- Keeps two angular contact bearings in their housing at the top of a vertical ball screw.
- The bearings are 26 outside, and their outer rings are about 1.9 wide at the top. They stand 0.3 proud of the housing's flat top.
- Housing: four M3 threads, 7 deep, at ±17 and ±8 from the screw's axis.
- Through the middle turns a lock nut, 14.5 across, which clamps the inner rings. Nothing fixed may touch it or the inner rings, 15.1 across.
- A shaft coupling, 20 across, turns 9.5 above the bearings.
- The screw can push up with 675 N at worst.
- Inside a cover, lightly greased. One a machine, 60 a year.

Only the outer rings may be held, and they must be held without play. The bearings stand 0.3 mm above the housing, so a flat plate meets them first and the screws clamp them fully. At the torque given below, the gap to the housing stays open, and no shim or closely matched depth is needed.

The bore is 22 mm. It covers the outer rings' edge and leaves 3.75 mm round the turning lock nut.

At the worst upward push each of the four M3 screws takes 675 / 4 = 169 N. An M3 x 10 screw through the 4 mm plate and the gap has 5.7 mm of thread in the housing.

Tighten the screws to 0.25 N m only, with thread lock. That gives about 0.25 / (0.2 x 0.003) = 417 N each and 1670 N in all, 2.5 times the worst push. The plate bends between screws and bearings, and is weakest beside the bore, where two strips 5 mm wide and 4 mm thick remain (section modulus 26.7 mm³). With 6.8 mm from screw to ring they see 2 x 417 x 6.8 / 26.7 = 212 MPa, and 6061-T6 yields at about 276 MPa. The usual 1.2 N m for an M3 screw would bend the plate for good, towards the housing.

The outline is 44 x 32 mm with 4 mm corners, enough to leave 3.3 mm of metal outside the screw holes. At 4 mm thick, the plate ends 5.5 mm below the coupling. It is milled from 6061-T6 and anodised.

The part in FreeCAD (millimetres):

```python
"""Bearing retainer."""

import FreeCAD as App
import Part
from FreeCAD import Vector

CLEAR = {3: 3.4, 4: 4.5, 5: 5.5, 6: 6.6, 8: 9}
THRUST_D = 26
RETAINER = (44, 32, 4)
RETAINER_HOLES = [(x, y) for x in (-17, 17) for y in (-8, 8)]


def disc(d, low, high, x=0, y=0):
    return Part.makeCylinder(d / 2, high - low, Vector(x, y, low))


def pad(size, radius, low, high):
    """Rectangle with round corners, between two heights."""
    length, width = size
    box = Part.makeBox(length, width, high - low, Vector(-length / 2, -width / 2, low))
    corners = [e for e in box.Edges if e.BoundBox.ZLength > (high - low) / 2]
    return box.makeFillet(radius, corners)


retainer = pad(RETAINER[:2], 4, 0, RETAINER[2])
retainer = retainer.cut(disc(THRUST_D - 4, 0, RETAINER[2]))
for x, y in RETAINER_HOLES:
    retainer = retainer.cut(disc(CLEAR[3], 0, RETAINER[2], x, y))

result = retainer
Part.show(result)
```
